A 15 kV switch has three blades worked by one earthed shaft. This rod joins an arm on the shaft to a blade, which is live when closed. It must insulate and carry the drive's force. Datum: the arm's pin, with the blade closed.

- The blade's pin lies 289.7 mm to the right and 21.0 mm higher.
- Both pins are 10 mm thick. Each spans a fork with a gap of 10 mm; the blade's gap closes to 9.8 mm when open.
- The shaft, 45 mm thick, lies 79.7 mm to the right and 46.0 mm above the arm's pin. The rod passes below it.
- If one blade jams, its rod takes the whole drive: 1.6 kN pull or 1.4 kN push.
- Voltage to earth includes a 95 kV impulse. The air may be damp.
- 120 a year.

Metal is ruled out by the voltage, and the push rules out a thin or soft plastic. G10 glass laminate insulates and is stiff; it is routed from 9.53 mm sheet as a straight bar with round ends. Bare, it wouldn't do in damp air: the cut edges and holes lay open the glass fibres, which would take up water and let current creep from the live blade to the earthed shaft. So before it is fitted, the rod is dried and coated all over, holes included, with about 0.05 mm of insulating varnish.

The holes are 290.4 mm apart, which follows from the closed position, and are routed 10.2 mm wide, which the varnish narrows to 10.1 mm for the 10 mm pins. From sheet of nominal thickness the varnished rod measures 9.63 mm, and leaves 0.2 mm in the tighter fork. Stock sheet can be over 0.5 mm thicker, though, and would enter neither fork; such sheet must be sanded down first, so that the varnished rod measures 9.7 mm at most.

The width is 28 mm. The shaft's axis passes 40.1 mm from the rod's middle line, so 40.1 − 14 − 22.5 leaves 3.6 mm of clearance, and a much wider rod would rub.

At 1.6 kN the section beside a hole, 17.8 × 9.53 mm, carries 9 MPa. In push, with a stiffness of 18 GPa, the rod buckles at π² × 18 000 × 2020 / 290² = 4.3 kN, three times the load.

The part in CadQuery (millimetres):

```python
"""Pushrod, along x from the arm's pin at the origin; with the blade closed it rises to the right by 4.1 degrees."""

import math
import cadquery as cq

HEAVY = 9.53  # bare, like all sizes here; the varnish adds 0.05 to every face, in the holes too
POST_H = 160
FRAME_X = 105
PIVOT_H = 45  # blade line over the posts
BLADE_X = FRAME_X + POST_H + PIVOT_H
PIVOT_Z = 1910
PUSH_AT = 110
PUSH_HOLE = 10.2
PUSH_W = 28
SHAFT_X = 100
SHAFT_Z = PIVOT_Z - 85
SHAFT_TURN = 76
ARM = 92
ARM_ANGLE = -74  # angles as seen from the front, anticlockwise from +x; the switch stands open, and everything turns clockwise to close it
ARM_TIP, CLOSED_TIP = [(SHAFT_X + ARM * math.cos(math.radians(a)), SHAFT_Z + ARM * math.sin(math.radians(a))) for a in (ARM_ANGLE, ARM_ANGLE - SHAFT_TURN)]
PUSH_L = math.dist(CLOSED_TIP, (BLADE_X, PIVOT_Z - PUSH_AT))

result = (
    cq.Workplane("XY")
    .center(PUSH_L / 2, 0)
    .slot2D(PUSH_L + PUSH_W, PUSH_W)
    .pushPoints([(-PUSH_L / 2, 0), (PUSH_L / 2, 0)])
    .circle(PUSH_HOLE / 2)
    .extrude(HEAVY)
)
```
